This catch holds a car lock's sleeve still until someone forces the lock. It must then move down 1.5 mm, drawing a coupling ring with it. Coordinates in mm: x along the lock's axis from the lever's outer face, z up from the axis.

- Sleeve: radius 8.8, from x 14.4. Notch underneath to x 21.5: 0.8 wide at radius 7.3, 45° flanks.
- Housing chamber: 15.3 wide, x 12.9 to 21.5, z -4 to -17.1, corner radii 0.5, open to the rear.
- Two springs: 6 across, at x 17.4 and y ±3.55, standing on the chamber's floor, 7.5 long when seated; 85 N together when pressed.
- Coupling ring: arc groove of radius 6.95 to 9.1, opening at x 12.7, floor at x 10.8. The ring swings ±45° past the catch, which may have to pull it with 140 N.
- Greased, -40 to 80 °C.
- 200,000 pieces yearly.

What sets the material is the small peg that reaches into the ring's groove. It is 3.2 mm wide and 2 mm high, and the pull acts about 1.05 mm from its root: 140 × 1.05 / (3.2 × 2² / 6) = 69 MPa. Zinc carries that with margin, and plastic at 80 °C would not. Die casting makes the shape in one shot.

The body is a saddle under the sleeve. Its cheeks rise to z -6.5 and guide it in the chamber beside the nose, so that it doesn't tip when a flank pushes sideways. The nose matches the notch, with 0.5 mm radii at its tip.

The foot ends at z -15. The chamber's corner radii then allow about 1.9 mm of travel for the 1.5 needed.

Two pockets, 5.4 mm deep, seat the springs and core out the casting. They open downward, along the draw. The peg's faces are arcs about the lock's axis, so the groove runs past them smoothly.

The part in FreeCAD (millimetres):

```python
"""Catch."""

import FreeCAD as App
import Part
from FreeCAD import Vector
from math import radians, sqrt, tan

CORE_DRAFT = 0.6
EDGE = 0.5
PLAY = 0.1
REAR_X = 12.9
LIP_X = 14.4
BORE_R = 8.9
CHAMBER_X = 21.5
CHAMBER_Z = 17.1
LIFT, DETENT_FLAT, DETENT_FLANK = 1.5, 0.8, 45
CATCH_W, CATCH_TOP, CATCH_Z, CATCH_FOOT = 15.2, 6.5, 9.1, 15
PEG_L, PEG_W, PEG_R = 1.8, 3.2, (7.05, 9.05)
CATCH_SPRING_X, CATCH_SPRING_PITCH = 17.4, 7.1
CATCH_SPRING = dict(wire=0.9, outer=6, active_coils=3, free_length=8.9, fitted_length=7.5)  # the pair gives 40 N seated, 85 N lifted
SLEEVE_R = BORE_R - PLAY
CATCH_X, DETENT_Z = REAR_X + PLAY, SLEEVE_R - LIFT


def slope(angle):
    return tan(radians(angle))


def wedge(x, tip, flat, flank, base):
    """A blunt tooth under the axis that points at it, from the radius tip to the radius base."""
    half = flat / 2 + (base - tip) * slope(flank)
    points = [(flat / 2, -tip), (-flat / 2, -tip), (-half, -base), (half, -base), (flat / 2, -tip)]
    return Part.Face(Part.makePolygon([Vector(x, y, z) for y, z in points]))


length = CHAMBER_X - CATCH_X - PLAY


def outline(z):
    """The saddle's rounded outline at the height z, drafted away from -CATCH_Z."""
    radius = 1 - abs(z + CATCH_Z) * slope(CORE_DRAFT)
    x0, x1 = CATCH_X + 1, CATCH_X + length - 1
    y = CATCH_W / 2 - 1
    corners = [(x1, y, 0), (x0, y, 90), (x0, -y, 180), (x1, -y, 270)]
    arcs = [
        Part.makeCircle(radius, Vector(cx, cy, z), Vector(0, 0, 1), start, start + 90)
        for cx, cy, start in corners
    ]
    edges = []
    for i, arc in enumerate(arcs):
        edges.append(Part.makeLine(arcs[i - 1].Vertexes[-1].Point, arc.Vertexes[0].Point))
        edges.append(arc)
    return Part.Wire(edges)


# a saddle under the sleeve; its cheeks guide it level with the detent
catch = Part.makeLoft([outline(-CATCH_FOOT), outline(-CATCH_Z), outline(-CATCH_TOP)], True, True)
catch = catch.cut(
    Part.makeCylinder(CATCH_Z - PLAY / 2, length, Vector(CATCH_X, 0, 0), Vector(1, 0, 0))
)

detent = wedge(CATCH_X + PLAY, DETENT_Z, DETENT_FLAT, DETENT_FLANK, CATCH_Z)
detent = detent.extrude(Vector(length - 2 * PLAY, 0, 0))
tip_edges = [
    e for e in detent.Edges if e.BoundBox.ZMin > -DETENT_Z - 0.01 and e.Length > 2 * DETENT_FLAT
]
detent = detent.makeFillet(EDGE, tip_edges)
catch = catch.fuse(detent)

# peg, curved like the coupling ring's groove and rooted behind the sleeve
inner, outer = PEG_R
half = PEG_W / 2
peg_x = CATCH_X - PEG_L
a = Vector(peg_x, -half, -sqrt(inner**2 - half**2))
b = Vector(peg_x, half, -sqrt(inner**2 - half**2))
c = Vector(peg_x, half, -sqrt(outer**2 - half**2))
d = Vector(peg_x, -half, -sqrt(outer**2 - half**2))
peg = Part.Face(
    Part.Wire(
        [
            Part.Arc(a, Vector(peg_x, 0, -inner), b).toShape(),
            Part.makeLine(b, c),
            Part.Arc(c, Vector(peg_x, 0, -outer), d).toShape(),
            Part.makeLine(d, a),
        ]
    )
).extrude(Vector(PEG_L + LIP_X - CATCH_X - 3 * PLAY, 0, 0))
catch = catch.fuse(peg)

# spring pockets
pocket_r = CATCH_SPRING["outer"] / 2 + 1.5 * PLAY
pocket_h = CATCH_FOOT + CATCH_SPRING["fitted_length"] - CHAMBER_Z
for y in (-CATCH_SPRING_PITCH / 2, CATCH_SPRING_PITCH / 2):
    catch = catch.cut(
        Part.makeCone(
            pocket_r,
            pocket_r - pocket_h * slope(CORE_DRAFT),
            pocket_h,
            Vector(CATCH_SPRING_X, y, -CATCH_FOOT),
        )
    )

result = catch.removeSplitter()
Part.show(result)
```
